- Carries the latch that holds a circuit breaker closed, and ties the two plates of its mechanism together.
- Datum: inner face of the front plate. The rear plate's inner face is at 86 mm. Both plates are 4 mm thick, with 10 mm holes.
- The latch sits from 63 to 71 mm and a light interlock lever from 71.2 to 75.2 mm; both have 16 mm bores and swing by up to about 12°.
- Loose tubes of 17 mm bore keep them in place along the axle.
- Load at the latch: 2.2 kN while closed, and an estimated 7 kN for an instant at each closing, 10,000 times.
- Greased, −40 to +40 °C. 600 a year.

The repeated blow governs. The latch sits 67 mm from one plate and 19 mm from the other, so 7 kN bends the axle with 7,000 × 67 × 19 / 86 = 104 N m. On a 15.95 mm section that is 260 MPa; the steady load gives 82 MPa.

A groove for a clip near the latch would raise that stress and could start a crack. The spacer tubes already locate the levers, so the axle is plain from plate to plate.

It is turned from hardened and tempered 42CrMo4, then nitrided and ground for the swinging bores, with 0.05 mm of clearance.

At each end a 9.95 mm spigot enters the plate. It is 3.5 mm long, 0.5 mm less than the plate's thickness, so that an M6 screw and washer clamp the plate against the shoulder. The threads are 16 mm deep.

CAD program (CadQuery, mm):

```python
"""Latch axle. Takes the blow of every closing, so it is plain from plate to plate."""

import cadquery as cq

RUN = 0.05
EDGE = 0.5
PIVOT_D = 16
PLATE_T, FRONT_PLATE, REAR_PLATE = 4, -50, 36  # inner faces
FRONT_FACE, REAR_FACE = FRONT_PLATE - PLATE_T, REAR_PLATE + PLATE_T
PILLAR_SPIGOT = 10
TIE_THREAD = (6, 16)
PITCHES = {3: 0.5, 4: 0.7, 5: 0.8, 6: 1, 8: 1.25, 10: 1.5, 12: 1.75}
TAP_DRILLS = {3: 2.5, 4: 3.3, 5: 4.2, 6: 5, 8: 6.8, 10: 8.5, 12: 10.2}


def tap_blind(thread, depth, place):
    """A tapped hole along the place's z; the drill goes two pitches deeper."""
    core, floor = TAP_DRILLS[thread] / 2, depth + 2 * PITCHES[thread]
    hole = (
        cq.Workplane("XZ")
        .polyline([(0, 0), (thread / 2, 0), (thread / 2, depth), (core, depth), (core, floor), (0, floor + 0.6 * core)])
        .close()
        .revolve(360, (0, 0, 0), (0, 1, 0))
    )
    return cq.Workplane(obj=hole.val().moved(place))


def front(y):
    """For a piece whose z points to the front, standing on the plane y."""
    return cq.Location((0, y, 0), (1, 0, 0), 90)


def rear(y):
    return cq.Location((0, y, 0), (1, 0, 0), -90)


def make_tie(diameter):
    """A spacer between the frame plates, with a spigot at each end."""
    start, end = FRONT_FACE + EDGE, REAR_FACE - EDGE
    spigot = PILLAR_SPIGOT - RUN
    return (
        cq.Workplane("ZX", origin=(0, start, 0))
        .circle(spigot / 2)
        .extrude(FRONT_PLATE - start)
        .faces(">Y")
        .workplane()
        .circle(diameter / 2)
        .extrude(REAR_PLATE - FRONT_PLATE)
        .faces(">Y")
        .workplane()
        .circle(spigot / 2)
        .extrude(end - REAR_PLATE)
        .faces("<Y or >Y")
        .edges()
        .chamfer(EDGE)
        .cut(tap_blind(*TIE_THREAD, rear(start)))
        .cut(tap_blind(*TIE_THREAD, front(end)))
    )


result = make_tie(PIVOT_D - RUN)
```
